We need a cross rib for the steel frame that tilts a patient table; 900 a year, three to a frame.

The datum is the underside of the frame's top plate, 18 mm thick, at the tilt axis. Two side cheeks hang from the plate with their inner faces 194 mm either side of the middle. The ribs run from cheek to cheek under the plate, centred 312 mm to one side of the axis and 165 and 312 mm to the other. Toward its ends the cheek gets shallower: it is 47 mm deep at 312 mm and 79 mm at 165 mm.

Between the last two ribs sit two lugs, 75 mm deep and 43 mm either side of the middle. A jack pushes or pulls on them with up to 60 kN, 210 mm from the axis. One rib design should serve all three places.

The rib at 165 mm is worst off. It takes 60 × (312 − 210) / 147 = 42 kN, shared by the two lugs. Between cheeks that bends it with 21 kN × (194 − 43) mm = 3.2 kN m.

I use 20 mm S355 plate, laser-cut, 70 mm deep across the middle 160 mm. Its section modulus is 20 × 70² / 6 = 16,300 mm³, so the rib alone sees about 190 MPa, against a yield of 345 at this thickness. The top plate welded to it lowers that further.

Toward the cheeks the moment fades, so the rib tapers to 45 mm. This also keeps it within the 47 mm of cheek at the outer places, so its whole end can be welded. The change of depth is an outward corner, which makes no notch in the stretched edge; its radius of 60 mm only smooths it.

The shape is symmetrical, so it cannot be fitted the wrong way round.

The model, in FreeCAD:

```python
"""Tilt rib.

z counts from the floor: the underside of the top plate, the brief's datum, is at z = 824.
x counts from the middle of the rib's thickness, not from the tilt axis.
"""

import FreeCAD as App
import Part
from FreeCAD import Vector

PIVOT_Z = 785
PIVOT_DROP = 39
CHEEK_Y = 194
RIB_THICK = 20
RIB_DEPTH = (45, 70)
TILT_PLATE_Z = PIVOT_Z + PIVOT_DROP

half = [(CHEEK_Y, TILT_PLATE_Z), (CHEEK_Y, TILT_PLATE_Z - RIB_DEPTH[0]), (80, TILT_PLATE_Z - RIB_DEPTH[1])]
points = [Vector(-RIB_THICK / 2, y, z) for y, z in half + [(-y, z) for y, z in reversed(half)]]
piece = Part.Face(Part.makePolygon(points + points[:1])).extrude(Vector(RIB_THICK, 0, 0))

# the two lower corners, where the underside turns up toward the cheeks
corners = [
    e for e in piece.Edges
    if abs(abs(e.CenterOfMass.y) - half[2][0]) < 0.001 and abs(e.CenterOfMass.z - half[2][1]) < 0.001
]
result = piece.makeFillet(60, corners)
Part.show(result)
```
